- Job: left of two moving blades that meet at 90° and cut a corner notch, up to 152 mm a side, in 1.6 mm mild steel of 320 MPa shear strength.
- Datum: the apex where both cutting planes meet, level with the ram's shoulder.
- Ram: the shoulder pushes from above. An upright seat lies 12 mm behind the cutting plane. Three M8 cap screws enter from the front, 38, 80 and 122 mm from the apex and 11 mm below the shoulder.
- Lower blade: top 36 mm below the shoulder with the ram raised, edge 0.1 mm in front of the cutting plane. Nothing may stand out into that gap.
- Motion: 19.1 mm straight down. The sheet must slide in freely before it.
- Force: 8 kN available for this blade in a cut; 19.5 kN in an overload.
- Left and right blades must be able to change places, so that the cut can start at the apex.
- 200 cuts a day, resharpened by the owner. 1,000 a year.

A level edge would need 152 x 1.6 x 320 = 78 kN, far above the 8 kN available. With a 4° rake the blade shears only a small triangle at a time: 1.6² / (2 tan 4°) x 320 = 5.9 kN.

Over its 160 mm length the edge drops 11.2 mm. The heel is 31.5 mm high, which leaves 4.5 mm for the sheet to enter. The tip is 20.3 mm high and ends 20.3 + 19.1 - 36 = 3.4 mm past the lower edge, so the cut is finished at the apex.

The underside rises 5° toward the back, so the edge meets the sheet and not the whole 12 mm thickness. Both ends are mitred at 45°: one lets the two blades meet at the apex, the other lets them do so after being swapped.

Counterbores 8.3 mm deep sink the 8 mm screw heads below the cutting face. The blade is milled from D2, then hardened and ground, because the edge has to last and take regrinding.

CAD program (FreeCAD, mm):

```python
"""Upper blade left, lying on its back.

The origin is the apex, level with the ram's shoulder. Y points up the machine,
the cutting face lies at z = 0 and looks toward +Z, and the finished blade runs along -X.
"""

from math import radians, tan

import FreeCAD as App
import Part
from FreeCAD import Vector

CLEAR = {6: 6.6, 8: 9, 10: 11, 12: 13.5, 16: 17.5}
COUNTERBORE = {6: 11, 8: 14, 10: 17, 16: 26}
BLADE_L = 160
UPPER_T = 12
UPPER_HEEL = 31.5
RAKE = 4
BEVEL = 5
UPPER_PITCH, UPPER_SCREW_DROP, UPPER_SINK = 42, 11, 8.3
UPPER_SCREWS = [BLADE_L / 2 + k * UPPER_PITCH for k in (-1, 0, 1)]

side = -1

tip = UPPER_HEEL - BLADE_L * tan(radians(RAKE))

# mitred at both ends: with the blades swapped, the cut starts at the apex
corners = [(0, 0), (UPPER_T, -UPPER_T), (BLADE_L - UPPER_T, -UPPER_T), (BLADE_L, 0)]
profile = Part.makePolygon([Vector(x, 0, z) for x, z in corners + corners[:1]])
blade = Part.Face(profile).extrude(Vector(0, -UPPER_HEEL, 0))

waste = Part.makeBox(4 * BLADE_L, 2 * BLADE_L, BLADE_L, Vector(-2 * BLADE_L, -BLADE_L, -BLADE_L))
waste.Placement = App.Placement(
    Vector(0, -tip, 0),
    App.Rotation(Vector(0, 0, 1), -RAKE) * App.Rotation(Vector(1, 0, 0), BEVEL - 90),
)
blade = blade.cut(waste)

for a in UPPER_SCREWS:
    hole = Part.makeCylinder(CLEAR[8] / 2, UPPER_T + 2, Vector(a, -UPPER_SCREW_DROP, -UPPER_T - 1))
    sink = Part.makeCylinder(COUNTERBORE[8] / 2, UPPER_SINK + 1, Vector(a, -UPPER_SCREW_DROP, -UPPER_SINK))
    blade = blade.cut(hole.fuse(sink))

if side < 0:
    blade = blade.mirror(Vector(0, 0, 0), Vector(1, 0, 0))

result = blade
Part.show(result)
```
